The painted plastic shoulder of our delivery robot needs props, so that it doesn't sag onto the electronics under it. Four props a robot makes 400 a year.

Each stands on a 3 mm aluminium plate whose top is 228.0 mm above the floor, over a 4.5 mm hole. The shoulder's underside is at 297.0 mm. The shoulder is 3 mm thick, has a 5 mm hole on the same axis, and a bracket 4.8 mm thick lies on top of it. The prop must hold plate, shoulder and bracket together, and the shoulder must come off from above while the prop stays in place. A hand leaning on the shoulder can put 200 N on one prop. It stands indoors, in dry air; cables run close by, so avoid sharp edges.

The two faces are 69 mm apart, and that is the prop's length: 68.96 mm. A round bar tapped at both ends needs only a lathe and lets each joint be opened alone, so the shoulder comes off while the prop stays on its plate.

I take 6061 bar turned to 12 mm. Even around the M4 thread about 100 mm² remain, so 200 N gives 2 N/mm². The diameter is there for a broad, square seat: the end face reaches well beyond the shoulder's 5 mm hole and bears on the plastic with 75 mm², so the hand's 200 N gives under 3 N/mm². The upper screw presses far harder: at the usual 3 N·m an M4 pulls with nearly 4 kN, which is 50 N/mm² and would crush the shoulder's ABS. So tighten the upper screw to 0.8 N·m only: that gives about 1 kN, and 16 N/mm² with the hand's load on top. Medium thread lock keeps it from working loose: one small drop, set a few turns down in the prop's thread before the shoulder goes on, because wet thread lock can crack ABS. The lower screw clamps only metal, so it gets the full 3 N·m and thread lock too; it then holds harder than the upper one, and the prop stays on its plate when that is undone.

The threads are M4 and 12 mm deep at both ends. A 14 mm screw then fits above and below: it enters 11 mm through the plate and 6 mm through bracket and shoulder. Chamfers of 0.5 mm spare the cables. Aluminium needs no coating in this dry bay.

CAD program (CadQuery, mm):

```python
"""Pillar: the prop, upright. Its foot lies on z = 0, the plate's top; WAIST_Z, UPPER_Z and TOP_Z are heights above the floor."""

import cadquery as cq

WALL = 3
WAIST_Z = 300
SHEET = 3.04
UPPER_Z = 225
PILLAR_D = 12
TOP_Z = UPPER_Z + SHEET


def blind(d, depth):
    """A tapped blind hole going down from z = 0, with the tap drill's run-out and point."""
    core = CORE[d]
    return (
        cq.Workplane("XZ")
        .polyline([(0, 0), (d / 2, 0), (d / 2, -depth), (core / 2, -depth), (core / 2, -depth - d / 2), (0, -depth - d / 2 - 0.3 * core)])
        .close()
        .revolve(360, (0, 0, 0), (0, 1, 0))
    )


CORE = {3: 2.5, 4: 3.3, 5: 4.2, 6: 5, 8: 6.8}  # tap drills

length = WAIST_Z - WALL - TOP_Z
edge = 0.5
d = 4
depths = (12, 12)

bar = (
    cq.Workplane("XY")
    .circle(PILLAR_D / 2)
    .extrude(length)
    .faces("<Z or >Z")
    .edges()
    .chamfer(edge)
    .cut(blind(d, depths[1]).translate((0, 0, length)))
    .cut(blind(d, depths[0]).rotate((0, 0, 0), (1, 0, 0), 180))
)

result = bar
```
